Every joint of a small robot is driven through one of these, between a servo's shaft and the limb that it turns. Sizes in mm, z along the shaft from the middle of the servo's case.

- Shaft: standard 25-tooth spline, 5.89 across, teeth 0.3 high, from z 15 to 18.15; M3 thread in its end. The servo's fixed collar ends at z 15.
- The shaft passes a 12.4 hole in a shell whose face is at z 17.5.
- Limb: four pegs of 3.5 on a 14 circle, pressed in from outside to z 18.35. At shoulder pitch they are 3.35 and slip in. Some limbs also centre on a 6.2 boss that reaches in to z 20.2.
- Outer face: z 21.5. The M3 pan head, 5.6 wide and 2.4 high, may stand out a little.
- Torque: 1.9 N m at stall, in both directions.
- Quantity: 170,000 a year.

The spline is the tight spot. At stall 1.9 N m / 2.8 mm = 680 N, or 27 N on each of 25 teeth. About 2 mm of each tooth bears fully, 0.3 mm high, which gives 45 MPa. Plain plastics would creep there, so the horn is PA6-GF30. At this volume moulding also beats a machined metal one.

A 10 mm neck starts 0.2 mm above the fixed collar and passes the shell's hole. Beyond the shell it widens to a disc, 20 mm across and 3.5 thick, with its inner face at z 18.

The spline's bore is 0.03 mm under the shaft's size, for a push fit without play, and has a lead-in cone. Above it a 2 mm floor takes the M3 screw, in a recess 6.4 wide and 1.3 deep that also centres a boss.

The four peg holes are 3.42 mm, so 3.5 mm pegs press in 0.08 tight. They go right through, and countersinks help the pegs to start.

The model, in build123d:

```python
"""Horn."""

import math
from build123d import *

TIGHT = 0.08  # interference of the pegs
SERVO_COLLAR, SERVO_TIP = 15, 18.15
SPLINE_D, SPLINE_TEETH = 5.9, 25  # standard 25T servo spline with an M3 centre screw
HORN_D, HORN_IN, HORN_SEAT, HORN_OUT = 20, 18, 20.2, 21.5
HORN_WELL = 6.4  # round the head of its screw
PEG_CIRCLE, PEG_D = 14, 3.5


def outline(corners, grow=0.0, z=0.0):
    """A closed line round corners (x, y, radius), moved outward by grow."""
    points = [Vector(x, y, z) for x, y, _ in corners]
    hand = math.copysign(1, sum(a.cross(b).Z for a, b in zip(points, points[1:] + points[:1])))
    stations = []
    for k, (point, (_, _, radius)) in enumerate(zip(points, corners)):
        before, after = (point - points[k - 1]).normalized(), (points[(k + 1) % len(points)] - point).normalized()
        turn = math.atan2(before.cross(after).Z, before.dot(after))
        outward = Vector((before + after).Y, -(before + after).X).normalized() * hand
        point += outward * (grow / math.cos(turn / 2))
        radius = radius and max(radius + grow * math.copysign(1, turn * hand), 0.2)
        run = radius * math.tan(abs(turn) / 2)
        stations.append((point - before * run, point + (after - before).normalized() * (radius / math.cos(turn / 2) - radius), point + after * run))
    edges = []
    for (start, middle, end), following in zip(stations, stations[1:] + stations[:1]):
        if start != end:
            edges.append(Edge.make_three_point_arc(start, middle, end))
        edges.append(Edge.make_line(end, following[0]))
    return Wire(edges)


def turned(profile, angle=360):
    """A profile (radius, z) or (radius, z, rounding) revolved about Z."""
    return Solid.revolve(Face(Plane.XZ * outline([(*p, 0)[:3] for p in profile])), angle, Axis.Z)


def ring_of_pegs():
    return [(PEG_CIRCLE / 2 * math.cos(a), PEG_CIRCLE / 2 * math.sin(a)) for a in (math.radians(45 + 90 * k) for k in range(4))]


def spline(d):
    return [(radius * math.cos(k * math.pi / SPLINE_TEETH), radius * math.sin(k * math.pi / SPLINE_TEETH)) for k in range(2 * SPLINE_TEETH) for radius in [d / 2 - 0.3 * (k % 2)]]


foot, r = SERVO_COLLAR + 0.2, SPLINE_D / 2
with BuildPart() as horn:
    add(turned([(0, foot + 0.6), (r - 0.4, foot + 0.6), (r + 0.2, foot), (4.9, foot), (5, HORN_IN), (HORN_D / 2, HORN_IN), (HORN_D / 2, HORN_OUT - 0.4), (HORN_D / 2 - 0.4, HORN_OUT), (0, HORN_OUT)]))
    with BuildSketch():
        Polygon(*spline(SPLINE_D - 0.04), align=None)  # a push fit
    extrude(amount=SERVO_TIP, mode=Mode.SUBTRACT)
    with Locations((0, 0, HORN_OUT)):
        CounterBoreHole(1.6, HORN_WELL / 2, HORN_OUT - HORN_SEAT)
        with Locations(*ring_of_pegs()):
            CounterSinkHole((PEG_D - TIGHT) / 2, PEG_D / 2 + 0.2, counter_sink_angle=90)

result = horn.part
```
